These sheets, bonded into a stack 10.4 mm high, form the 36-tooth core of a drone motor. Measured from the motor's axis, the stack slides on a ring of 33.0 mm radius with a keyway 3.3 mm wide, and 42 magnets turn round it at 45.5 mm radius. Each tooth carries a peak flux of about 43 µWb at 1,554 Hz. It is then coated with 0.25 mm of epoxy and wound by hand with five turns of wire, 1.3 mm thick over the enamel, laid side by side along the tooth. The need is 48,000 sheets a year.

At 1,554 Hz eddy currents decide the thickness. A 0.25 mm sheet has about half the eddy loss of a 0.35 mm one, and 48,000 a year justify a progressive die.

The outside is 90.2 mm, which leaves a 0.4 mm air gap. The bore is 66.1 mm, for 0.05 mm of play on the radius, with an inward key 3.2 mm wide to take the torque.

Teeth are 2.8 mm wide. Forty sheets make 10 mm of iron, so the flux density is 43/(2.8 × 10) = 1.5 T, short of saturation. The yoke behind the slots is about 2.3 mm, more than the half tooth's width that the flux needs.

The slot mouth is 2.0 mm. The two coats narrow it to 1.5 mm, and the wire still passes. Slot corners have 0.3 mm radii.

The part in CadQuery (millimetres):

```python
"""Stator lamination."""

import math
import cadquery as cq

KEY_W = 3.2
KEY_H = 1
TEETH = 36
SHEET_T = 0.25
STATOR_R, TIP_R, YOKE_R, RING_R, STATOR_PLAY = 45.1, 44, 35.4, 33, 0.05
TOOTH_W, SLOT_MOUTH, TOOTH_ROUND = 2.8, 2, 0.3


def stator_slot():
    """The slot between two teeth, lying along x and open to the outside."""
    half = math.radians(180 / TEETH)

    def flank(r):
        return (
            r * math.cos(half) + TOOTH_W / 2 * math.sin(half),
            r * math.sin(half) - TOOTH_W / 2 * math.cos(half),
        )

    root, tip = flank(YOKE_R), flank(TIP_R)
    mouth = tip[0] + (tip[1] - SLOT_MOUTH / 2) * math.tan(half)
    side = [root, tip, (mouth, SLOT_MOUTH / 2), (STATOR_R + 1, SLOT_MOUTH / 2)]
    return [(x, -y) for x, y in side] + side[::-1]


slot = (
    cq.Workplane("XY")
    .polyline(stator_slot())
    .close()
    .extrude(SHEET_T)
    .edges("|Z")
    .filter(lambda e: abs(e.Center().y) > SLOT_MOUTH / 2 + 0.1)
    .fillet(TOOTH_ROUND)
)

slots = (
    cq.Workplane("XY")
    .polarArray(0, 180 / TEETH, 360, TEETH)
    .eachpoint(lambda loc: slot.val().moved(loc))
)

sheet = (
    cq.Workplane("XY")
    .circle(STATOR_R)
    .circle(RING_R + STATOR_PLAY)
    .extrude(SHEET_T)
    .moveTo(-RING_R, 0)
    .rect(2 * KEY_H, KEY_W)
    .extrude(SHEET_T)
    .cut(slots)
)

result = sheet
```
